Design the lift-off lid of a steel lunch box. It must centre itself on the box, hold the gasket over the rim and take the push of two clip levers. Heights are from the rim's crest with the lid shut, lengths from the box's centre.

The rim is a rounded bead, 156 x 118 mm outside with 33 mm corners. The gasket is a silicone ring 4.5 mm wide, with small barbs, on a 152.3 x 114.3 mm centreline; its back sits 4.4 mm up. At the middle of each short end a 19 mm wide lever presses down at 67.8 mm, 0.4 mm up, pushes outward on an upright face at 73.4 mm, and rests its tab 4.9 mm up at 77.4 mm. It gives up to 116 N down and 58 N outward. Wire legs pass at 82.9 mm, and brackets start bulging 10.8 mm below the crest. It sees food, freezer and dishwasher; we need 100,000 a year.

One ridge round the edge can serve both neighbours. Its underside is the gasket's channel, 4.5 mm wide inside, and its inner flank and top are the faces that the levers push on and rest on. That makes it 5.5 mm wide and 4.5 mm high in 0.5 mm sheet.

I use 304 stainless: drawn, restruck for the ridge and panel bead, trimmed, edge-curled and polished. The ridge's top edges are R1.5, three thicknesses, so that the restrike doesn't tear them.

The skirt leaves 0.4 mm a side on the rim and reaches 6 mm below the crest, enough to guide the lid on and well clear of the brackets' bulge. Its edge curls outward to 80.9 mm, 2 mm inside the wire legs. Ridge, skirt and curl together carry the levers' load along the sides that have no clip. A 1.3 mm high bead with 45-degree flanks stiffens the flat middle.

The model, in CadQuery:

```python
"""Lid. z = 0 is the underside of its curled edge, 6.1 mm below the rim's crest with the lid shut."""

import math

import cadquery as cq

SHEET = 0.5
LENGTH = 152
WIDTH = 114
CORNER_R = 31
ROLL_D, ROLL_ANGLE = 2.5, 300  # rolled edges of body and lid
LID_HEIGHT = 11
LID_PLAY = 0.4  # a side, between skirt and rim
RIDGE_WIDTH, RIDGE_HEIGHT, RIDGE_R = 5.5, 4.5, 1.5
BEAD_LENGTH, BEAD_SPAN, BEAD_CORNER = 103, 62, 6.5  # along the crest
BEAD_WIDTH, BEAD_HEIGHT, BEAD_FLANK, BEAD_BLEND = 4.6, 1.3, 45, 2
SKIRT = ROLL_D + LID_PLAY  # how far the skirt's outside stands beyond the body's wall


def rounded_rect(length, width, radius, z):
    """A rounded rectangle at height z, starting at the low end of its +x side."""
    x, y = length / 2, width / 2
    return (
        cq.Workplane("XY", origin=(0, 0, z))
        .moveTo(x, radius - y)
        .lineTo(x, y - radius)
        .tangentArcPoint((-radius, radius))
        .lineTo(radius - x, y)
        .tangentArcPoint((-radius, -radius))
        .lineTo(-x, radius - y)
        .tangentArcPoint((radius, -radius))
        .lineTo(x - radius, -y)
        .tangentArcPoint((radius, radius))
        .close()
    )


def outline(out=0, z=0):
    """The body's plan, grown by out on every side."""
    return rounded_rect(LENGTH + 2 * out, WIDTH + 2 * out, CORNER_R + out, z)


def level(part, z):
    """The edges that lie flat at height z."""
    return part.edges().filter(
        lambda e: abs(e.startPoint().z - z) < 0.01 and abs(e.endPoint().z - z) < 0.01
    )


def rolled_edge(out, z, angle=ROLL_ANGLE, radius=ROLL_D / 2):
    """The outward curl on a wall that ends at height z, rolled downwards."""

    def at(r, turn):
        a = math.radians(180 + turn)
        return (r * math.cos(a), r * math.sin(a))

    inner = radius - SHEET
    return (
        cq.Workplane("XZ", origin=(LENGTH / 2 + out - SHEET + radius, CORNER_R - WIDTH / 2, z))
        .moveTo(*at(radius, 0))
        .threePointArc(at(radius, angle / 2), at(radius, angle))
        .lineTo(*at(inner, angle))
        .threePointArc(at(inner, angle / 2), at(inner, 0))
        .close()
        .sweep(outline(out, z), transition="transformed")
    )


def bead(z):
    """The stiffening bead, with sloping flanks, standing on height z."""
    foot = BEAD_WIDTH / 2
    top = foot - BEAD_HEIGHT * math.tan(math.radians(BEAD_FLANK))
    return (
        cq.Workplane("XZ", origin=(BEAD_LENGTH / 2, BEAD_CORNER - BEAD_SPAN / 2, z))
        .polyline([(-foot, 0), (foot, 0), (top, BEAD_HEIGHT), (-top, BEAD_HEIGHT)])
        .close()
        .sweep(rounded_rect(BEAD_LENGTH, BEAD_SPAN, BEAD_CORNER, z), transition="transformed")
    )


def lid_shell():
    field = LID_HEIGHT - RIDGE_HEIGHT
    shell = outline(SKIRT, ROLL_D / 2).extrude(LID_HEIGHT - ROLL_D / 2)
    shell = shell.cut(outline(SKIRT - RIDGE_WIDTH, field).extrude(RIDGE_HEIGHT))
    shell = level(shell, LID_HEIGHT).fillet(RIDGE_R)
    shell = level(shell, field).fillet(RIDGE_R - SHEET)
    shell = shell.union(bead(field))
    # the flat edges at the foot and the top of the bead
    shell = (
        shell.edges()
        .filter(
            lambda e: abs(e.startPoint().z - e.endPoint().z) < 0.01
            and abs(e.Center().x) < BEAD_LENGTH / 2 + BEAD_WIDTH
            and abs(e.Center().y) < BEAD_SPAN / 2 + BEAD_WIDTH
        )
        .fillet(BEAD_BLEND)
    )
    return shell.faces("<Z").shell(-SHEET)


result = lid_shell().union(rolled_edge(SKIRT, ROLL_D / 2))
```
